- Lower half of a split clamp that holds the root socket of a drone's arm between two frame plates. Two such clamps, 49 mm apart, hold each socket.
- Datum: the socket's axis, level, midway between the plates. Their inner faces lie 20 mm above and below it.
- The socket is 30 mm in diameter. At each clamp it has a level flat above and below, 28 mm across the two and 10.2 mm long.
- An upper half closes on the socket from above. The clamp must grip before the halves touch.
- The rotor lifts with 145 N, 537 mm outside the outer clamp. This presses the inner clamp down with 145 x 537 / 49 = 1.6 kN.
- A hard touchdown also tries to turn the socket, by an estimated 115 N m shared by two clamps.
- Outdoors, with spray mist.
- 800 a year.

The clamp has to press the socket onto the plate and also stop it from turning and sliding. A round saddle would leave the turning to friction, so I give it a flat floor 14 mm below the axis. It meets the socket's flat, and at 10 mm thick the clamp fits between that flat's ends.

It is milled from 6061-T6. The 6 mm of metal under the flat passes the 1.6 kN straight into the plate. The top face stops 0.5 mm short of the axis, so two halves leave a 1 mm gap to draw shut.

M4 threads run right through, 19.5 mm either side of the axis, which leaves 2.5 mm to the saddle. Each takes one screw from below, through the plate, and one from above, through the upper half. The body is 50 mm wide. The saddle's corners have a 3.5 mm radius, which a cutter can leave. If they only rounded the corners between floor and round sides, the floor would be 9.4 mm wide. The socket's sharp-edged flat is 10.8 mm, so its edges would ride on the radii and hold it 0.07 mm off the floor. I therefore make the floor 12 mm wide, and let the radii cut up to 0.6 mm into the round sides. The flat then seats over its whole width. The socket has the same flat above, so I ask the upper half's designer for the same floor. Whether the flats hold the touchdown's twist is to be tested by dropping.

The model, in CadQuery:

```python
"""Lower clamp, drawn upside down: the origin lies on the socket's axis, x runs along it, and z points down to the lower plate."""

import cadquery as cq

PLATE_GAP = 40
PLATE_IN = PLATE_GAP / 2
CLAMP_W = 50
CLAMP_T = 10
CLAMP_GAP = 1
CLAMP_BOLT = 19.5
SOCKET_D = 30
SOCKET_FLAT = 14
SADDLE_FLOOR = 12  # wider than the socket's flat, whose edges so stay clear of the corners' radii
SADDLE_R = 3.5
hole = 4

saddle = (
    cq.Workplane("YZ")
    .center(0, SOCKET_FLAT - SADDLE_R)
    .slot2D(SADDLE_FLOOR + 2 * SADDLE_R, 2 * SADDLE_R)
    .extrude(CLAMP_T / 2, both=True)
)
socket = (
    cq.Workplane("YZ")
    .circle(SOCKET_D / 2)
    .extrude(CLAMP_T / 2, both=True)
    .intersect(cq.Workplane("XY").box(CLAMP_T, CLAMP_W, 2 * SOCKET_FLAT))
    .union(saddle)
)

clamp = (
    cq.Workplane("XY", origin=(0, 0, CLAMP_GAP / 2))
    .box(CLAMP_T, CLAMP_W, PLATE_IN - CLAMP_GAP / 2, centered=(True, True, False))
    .cut(socket)
    .faces(">Z")
    .workplane(origin=(0, 0, PLATE_IN))
    .pushPoints([(0, -CLAMP_BOLT), (0, CLAMP_BOLT)])
    .hole(hole)
)

result = clamp
```
